This is the still part of a motor's optical encoder, holding two 10 × 19 × 5 mm bearings, glued in by their outer rings, on one axis with a 1 mm preload washer between them, and needed 20,000 times a year. Taking z rearward from its front seat, where a flat spring is held by M2.5 screws at ±17.5 mm on the y axis, the bearings start at z −6 and pass through a 27 mm hole in the part ahead; a 28 mm glass disc and its hub turn between z 5.7 and 9.8, and a 41 mm circuit board sits at z 11 on M2.5 screws at ±17.5 mm on the x axis. A snap-on dust cap of 42.2 mm bore grips the last 3 mm with two barbs, and the front bearing's inner ring must be reachable from the front during pressing.

Both bearings must share one axis, so they sit in a single 19.02 mm bore, cut in one pass. Its 0.02 mm of play is for the glue, which keeps the bearings from sliding out to the rear. Turning from 6061 bar gives that bore and the seats for board and spring with little set-up, and keeps the body light on its bearings.

A 24 mm nose, 7 mm long, carries the bearings forward through the 27 mm hole, which shortens what stands behind. A 1 mm lip stops the front bearing; its 16 mm opening lets a tube support the inner ring.

Behind the bearings the bore widens to 29.5 mm, leaving 0.75 mm round the glass disc. The outside is 42 mm, with a groove 0.5 mm deep and 1.6 mm wide at z 8 for the cap's barbs.

Four M2.5 holes run right through on a 35 mm circle. Two serve the board and two the spring, so one drilling set-up does both faces.

CAD program (build123d, mm):

```python
"""Encoder body."""

from math import cos, radians, sin
from build123d import *

COVER_Z = 216
LEAD_IN = 0.5
ENCODER_BEARING = (10, 19, 5)
SLEEVE_LENGTH = 4.5
STAY_THICK = 0.3
ENCODER_D, ENCODER_NOSE, NOSE_LENGTH, ENCODER_LENGTH, ENCODER_CIRCLE = 42, 24, 7, 11, 35
CODE_DISC_D = 28
DUST_CAP_GRIP = 3
BARB = 0.4
BARB_LENGTH = 1.5
STAY_Z = COVER_Z + SLEEVE_LENGTH
ENCODER_Z = STAY_Z + STAY_THICK
ENCODER_BEARING_Z = ENCODER_Z - NOSE_LENGTH + 1


def polar(radius, angle):
    return (radius * cos(radians(angle)), radius * sin(radians(angle)))


def ring_of(radius, count, first=0):
    return [polar(radius, first + k * 360 / count) for k in range(count)]


def section(profile):
    """A profile as a face, to be revolved about z."""
    with BuildSketch(Plane.XZ) as half:
        with BuildLine():
            Polyline(*profile, close=True)
        make_face()
    return half.sketch


def annulus(inner, outer, z=0):
    with BuildSketch(Plane.XY.offset(z)) as ring:
        Circle(outer / 2)
        Circle(inner / 2, mode=Mode.SUBTRACT)
    return ring.sketch


ENCODER_HOLES = ring_of(ENCODER_CIRCLE / 2, 4)
LIP_Z, CUP_Z, CUP_R = ENCODER_BEARING_Z - ENCODER_Z, ENCODER_LENGTH - 6, CODE_DISC_D / 2 + 0.75
ENCODER_SEAT_R = ENCODER_BEARING[1] / 2 + 0.01
CATCH_R, CATCH_Z = ENCODER_D / 2 - BARB - 0.1, ENCODER_LENGTH - DUST_CAP_GRIP  # groove for the dust cap's barbs
ENCODER_OUTSIDE = [(ENCODER_NOSE / 2 - LEAD_IN, -NOSE_LENGTH), (ENCODER_NOSE / 2, LEAD_IN - NOSE_LENGTH), (ENCODER_NOSE / 2, 0),
                   (ENCODER_D / 2 - 0.3, 0), (ENCODER_D / 2, 0.3), (ENCODER_D / 2, ENCODER_LENGTH - 0.3), (ENCODER_D / 2 - 0.3, ENCODER_LENGTH)]
ENCODER_INSIDE = [(CUP_R, ENCODER_LENGTH), (CUP_R, CUP_Z), (ENCODER_SEAT_R + LEAD_IN, CUP_Z), (ENCODER_SEAT_R, CUP_Z - LEAD_IN),
                  (ENCODER_SEAT_R, LIP_Z), (8, LIP_Z), (8, -NOSE_LENGTH)]

with BuildPart() as body:
    revolve(section(ENCODER_OUTSIDE + ENCODER_INSIDE), Axis.Z)
    extrude(annulus(2 * CATCH_R, ENCODER_D + 1, CATCH_Z), BARB_LENGTH + 0.1, mode=Mode.SUBTRACT)
    with Locations(*ENCODER_HOLES):
        Hole(2.5 / 2)

result = body.part
```
